Under each arm of a toy quadcopter a 3 mm LED shines down onto the leg, and it needs a clear cover that also locates it and shields it from wet grass. The arm's floor is 0.9 mm thick with a 5.1 mm hole, and the flat round that hole inside is 7.2 mm wide; take its upper face as datum. The LED points down, is 5.16 mm long overall, and has a flange 3.8 mm across and 1 mm thick at its base. The leg's back passes below, 5.2 mm under the datum at 3 mm inboard of the hole's centre and falling away outboard. The cover is put in from above, before the arm is closed. 400,000 a year.

The cover must be clear and small, so it is a polystyrene cup, injection moulded in a polished tool.

A flange 6 mm across and 0.8 mm thick rests on the arm's floor, inside the 7.2 mm flat, and stops the cup from falling through. The body is 4.9 mm across, 0.2 mm less than the hole. It ends in a half ball 4.3 mm below the datum, so about 3.4 mm shows under the arm, clear of the leg.

The pocket is 3.2 mm across for the 3 mm LED. The LED's own flange sits on top of the cup and sets its height, with 0.1 mm left under its tip. Walls are about 0.8 mm throughout, which keeps sink marks out of the light's path. Both flanges can be glued from inside the arm.

Polystyrene is brittle and shrinks onto its core, so without draft the cup would grip it and scuff as it leaves the tool. The straight sides of the pocket, 2.7 mm deep, and of the body, 1.9 mm long, therefore have 1°: the pocket opens from 3.2 mm at its half ball to 3.3 mm at its mouth, and the body narrows from 4.9 mm under the flange to 4.84 mm at its half ball, which keeps the walls at about 0.8 mm.

CAD program (CadQuery, mm):

```python
"""Lens. A clear cup for one LED; the origin is under its flange."""

import math
import cadquery as cq

DRAFT = 0.6
LENS_DRAFT = 1  # the cup shrinks onto its core
LENS_BALL_D = 4.84  # the draft makes it 4.9 under the flange
LENS_FLANGE_D = 6
LENS_WALL = 0.8
LENS_PLAY = 0.2
LED_D = 3
LED_FLANGE = 1
LED_HEIGHT = 5.16


def tan(degrees):
    return math.tan(math.radians(degrees))


def post(d, z0, z1, draft=DRAFT):
    """A round boss, or the pin that cores a hole: d across at its tip z1, and widening toward its root z0."""
    height = abs(z1 - z0)
    cone = cq.Solid.makeCone(
        d / 2 + height * tan(draft), d / 2, height, cq.Vector(0, 0, z0), cq.Vector(0, 0, z1 - z0)
    )
    return cq.Workplane(obj=cone)


def domed(d, z0, z1, draft=LENS_DRAFT):
    """A round body that narrows from z0 to d across, and ends in a half ball at z1."""
    r, way = d / 2, math.copysign(1, z1 - z0)
    root = r + (abs(z1 - z0) - r) * tan(draft)
    middle = r * math.sqrt(0.5)
    return (
        cq.Workplane("XZ")
        .moveTo(0, z0)
        .lineTo(root, z0)
        .lineTo(r, z1 - way * r)
        .threePointArc((middle, z1 - way * (r - middle)), (0, z1))
        .close()
        .revolve(360, (0, 0), (0, 1))
    )


def lens_room():
    return domed(LED_D + LENS_PLAY, LENS_WALL, LENS_WALL + LED_FLANGE - LED_HEIGHT - 0.1)


result = (
    domed(LENS_BALL_D, 0, LED_FLANGE - LED_HEIGHT - 0.12)
    .union(post(LENS_FLANGE_D, 0, LENS_WALL))
    .cut(lens_room())
)
```
